- Holds a lit window in the rear cover of a robot, from inside.
- Datum: the centre of the cover's opening, which is 244 x 128 mm with 24 mm corners.
- The cover is 3 mm thick, curves across its width with a radius of about 2.2 m, and leans 4 degrees.
- The window is 242.4 x 126.4 mm and 3 mm thick, and must end flush with the cover.
- LEDs on a board of 160 x 90 mm, about 30 mm behind the window, must light it to near its edge.
- Free depth behind the cover: 20 mm.
- Load: a hand pressing on the window with 100 N.
- No screw may show outside. The frame itself is out of sight.
- 170 a year.

A ring bonded behind the cover meets the wish for no visible screws. It reaches 9 mm outside the opening, to be glued to the cover, and 5 mm inside it, as a ledge for the window.

A hand on the window pulls the ring off the cover, so the outer band is the wider one. It has about 6,600 mm² of glue: 100 N / 6,600 mm² = 0.015 MPa, very little for a structural adhesive.

The front follows the cover's curved inside, 0.1 mm away for glue. Cover and window are equally thick, so one continuous surface seats both and the window comes out flush. The ring is 4.9 mm thick.

The clear opening of 234 x 118 mm shades only the window's rim. Printing in PA12 gives the curved seat without a tool, and a hidden piece needs no paint.

The model, in FreeCAD:

```python
"""Panel frame. It is drawn in its place in the robot: z is up from the floor, -y points out through the window, and the centre of the cover's opening is at (0, -256, 522)."""

import math
import FreeCAD as App
import Part
from FreeCAD import Vector

WALL = 3  # formed ABS
BOND = 0.1  # glue line
SIDE_CROWN, REAR_CROWN = 2.5, 4  # degrees at which each crowned side ends
LOWER = ((273, 252, 285, -273, 33, 95), (654, 226, 246, -247, 33, 88))
REAR_PANEL = (522, 244, 128, 24)


def sin(a):
    return math.sin(math.radians(a))


def cos(a):
    return math.cos(math.radians(a))


def tan(a):
    return math.tan(math.radians(a))


def window(size, y0, y1, grow=0):
    """A rounded opening (centre z, width, height, radius) that runs along y."""
    z, w, h, r = size
    w, h = w + 2 * grow, h + 2 * grow
    prism = Part.makeBox(w, y1 - y0, h, Vector(-w / 2, y0, z - h / 2))
    return prism.makeFillet(r + grow, [e for e in prism.Edges if e.BoundBox.YLength > 1])


def lower_form(inset=0):
    """The rear of the lower form, from its crowned side to y = 0."""
    sections = []
    for z, half, front, rear, rf, rr in LOWER:
        r, reach = rr - inset, -rear - inset
        # The crown ends at x, where the corner begins
        x = half - inset - r * cos(SIDE_CROWN) + r * sin(REAR_CROWN)
        y = reach - x * tan(REAR_CROWN / 2)
        left, right = Vector(-x, -y, z), Vector(x, -y, z)
        crown = Part.Arc(left, Vector(0, -reach, z), right).toShape()
        sides = Part.makePolygon([right, Vector(x, 0, z), Vector(-x, 0, z), left])
        sections.append(Part.Wire([crown] + sides.Edges))
    return Part.makeLoft(sections, True, True)


form = lower_form
size = REAR_PANEL
y0 = -320
y1 = -200

frame = window(size, y0, y1, 9)
frame = frame.cut(window(size, y0, y1, -5))
frame = frame.common(form(WALL + BOND))
frame = frame.cut(form(WALL + 5))

result = frame
Part.show(result)
```
